A small motor swings a welding torch through this worm, and the torch must stay put when the power is off. Heights count from the wheel's axis. The bronze wheel has 26 teeth of module 0.8, a pressure angle of 20°, and is throated for a single-start right-hand worm of 9.6 mm pitch diameter at 15.24 mm centres.

A bearing of 4 × 9 × 4 mm sits at −11 to −7 mm. One of 8 × 22 × 7 mm, at 23.5 to 30.5 mm, takes thrust both ways; its inner ring is 12.5 mm across and a standard 8 mm retaining ring sits above it. The motor's tang, 3 mm thick, reaches from above down to 26.5 mm.

The worm is screwed into place past the wheel through a 12 mm bore. The small bearing is already in the housing, over a 6 mm hole: an anvil in it holds the inner ring while the worm is pressed in, and a cap then closes it. Peak torque at the wheel is 2.9 N m. The housing is closed and greased. 200 a year.

Holding without power comes from the lead angle: asin(0.8 / 9.6) = 4.8°, which with flanks at 20° locks at a friction above tan 4.8° × cos 20° = 0.079. Greased steel on bronze lies near 0.1, so vibration should be tested. Sliding contact asks for a hard, smooth thread: 42CrMo4, turned, hardened and polished.

The thread is 11.2 mm across, so it passes the 12 mm bore, and 12.5 mm long. At peak torque the wheel pushes it with 2,900 / 10.44 = 278 N along its axis. A 10 mm shoulder carries this to the large bearing one way, and a groove of 7.6 mm for the retaining ring carries it the other way.

The foot is a 4 mm journal with a 5.4 mm shoulder. Both bearing seats are a few micrometres oversize, for a press fit.

The top has a slot 3.15 mm wide and 6.5 mm deep. The tang has 0.15 mm of play there, so a small misalignment of the motor doesn't load the bearings.

The part in build123d (millimetres):

```python
"""Weave worm."""

import math
from typing import NamedTuple
from build123d import *

BEARINGS = {"626": (6, 19, 6, 10.2), "608": (8, 22, 7, 12.5), "684": (4, 9, 4, 5.6),
            "6001": (12, 28, 8, 17.1), "6800": (10, 19, 5, 12.9), "6902": (15, 28, 7, 19.2)}  # bore, outside, width, inner ring
RUN = 0.04  # a running fit, off the shaft
TANG_PLAY = 0.15  # across a motor's tang, whose pilot is within 0.05 of its worm
TIGHT = 0.009  # a bearing's turning ring, m5 on an 8 mm shaft
LEAD_IN = 0.4  # chamfer at the mouth of a seat
PRESSURE_ANGLE = 20


class WormGear(NamedTuple):
    """A right-handed single worm and its throated wheel."""
    module: float
    teeth: int
    worm_d: float
    face: float
    backlash: float

    @property
    def angle(self):
        return math.degrees(math.asin(self.module / self.worm_d))

    @property
    def lead(self):
        return math.pi * self.module / math.cos(math.radians(self.angle))

    @property
    def wheel_d(self):
        return self.teeth * self.lead / math.pi

    @property
    def centres(self):
        return (self.worm_d + self.wheel_d) / 2

    @property
    def groove(self):
        """Depth of the worm's groove, and its width at the root."""
        return 2.25 * self.module, self.lead / 2 - 2.5 * self.module * math.tan(math.radians(PRESSURE_ANGLE))


WEAVE_GEAR = WormGear(0.8, 26, 9.6, 8, 0.06)
WEAVE_WORM_FOOT = -11
WEAVE_THREAD = (-5.5, 7)
WEAVE_TANG = (3, 6)
WEAVE_NECK_Z = 23.5
WEAVE_WORM_END = 32.5
WEAVE_NECK_D, WEAVE_NECK_W = BEARINGS["608"][1:3]
WEAVE_WORM = [(4.007, 4), (5.4, 1.5), (WEAVE_GEAR.worm_d + 2 * WEAVE_GEAR.module, WEAVE_THREAD[1] - WEAVE_THREAD[0]), (7, 5), (10, WEAVE_NECK_Z - 5 - WEAVE_THREAD[1]),
              (8 + TIGHT, WEAVE_NECK_W - 0.1), (7.6, 0.9), (8 - RUN, WEAVE_WORM_END - WEAVE_NECK_Z - WEAVE_NECK_W - 0.8)]  # DIN 471 groove
DOWN = (Align.CENTER, Align.CENTER, Align.MAX)


def outline(*corners):
    """A polygon; a corner with a third number is rounded to that radius."""
    with BuildSketch(mode=Mode.PRIVATE) as shape:
        Polygon(*[corner[:2] for corner in corners], align=None)
        for x, y, r in (corner for corner in corners if len(corner) == 3 and corner[2]):
            fillet(shape.vertices().sort_by_distance((x, y, 0))[0], r)
    face = shape.face()
    return face if face.normal_at().Z > 0 else -face


def stepped(steps, z=0, bore=0, edge=0.5):
    """Half section of a turned piece from its steps (diameter, length), with each shoulder's edge chamfered."""
    radii, corners = [0, *(d / 2 for d, _ in steps), 0], []
    for (d, length), before, after in zip(steps, radii, radii[2:]):
        low, high = (min(edge, 0.4 * (d / 2 - r), 0.4 * length) if d / 2 - r > 0.35 else 0 for r in (before, after))
        corners += [(d / 2 - low, z), (d / 2, z + low)] if low else [(d / 2, z)]
        z += length
        corners += [(d / 2, z - high), (d / 2 - high, z)] if high else [(d / 2, z)]
    start, lead = corners[0][1], min(LEAD_IN, 0.3 * (min(radii[1], radii[-2]) - bore / 2))
    inside = [(bore / 2 + lead, z), (bore / 2, z - lead), (bore / 2, start + lead), (bore / 2 + lead, start)] if bore else [(0, z), (0, start)]
    return Plane.XZ * outline(*corners, *inside)


def half(*corners):
    """Half section of a turned piece from its corners (radius, z)."""
    return Plane.XZ * outline(*corners)


def cut_worm_groove(gear, ends, phase):
    """Cuts a worm's groove between two heights; it crosses +x at the height phase."""
    depth, root = gear.groove
    r0, r1 = gear.worm_d / 2 + gear.module - depth, gear.worm_d / 2 + gear.module + 0.2
    mouth = root / 2 + (r1 - r0) * math.tan(math.radians(PRESSURE_ANGLE))
    section = half((r0, -root / 2), (r1, -mouth), (r1, mouth), (r0, root / 2))
    turn = Solid.sweep(section, Wire(Edge.make_helix(gear.lead, gear.lead, gear.worm_d / 2)), is_frenet=True)
    for k in range(math.floor((ends[0] - mouth - phase) / gear.lead), math.ceil((ends[1] + mouth - phase) / gear.lead)):
        add(Pos(0, 0, phase + k * gear.lead) * turn, mode=Mode.SUBTRACT)


with BuildPart() as worm:
    revolve(stepped(WEAVE_WORM, WEAVE_WORM_FOOT, edge=0.3), Axis.Z)
    cut_worm_groove(WEAVE_GEAR, WEAVE_THREAD, 0)
    with Locations((0, 0, WEAVE_WORM_END)):  # slot for the stepper's tang
        Box(12, WEAVE_TANG[0] + TANG_PLAY, WEAVE_TANG[1] + 0.5, align=DOWN, mode=Mode.SUBTRACT)

result = worm.part
```
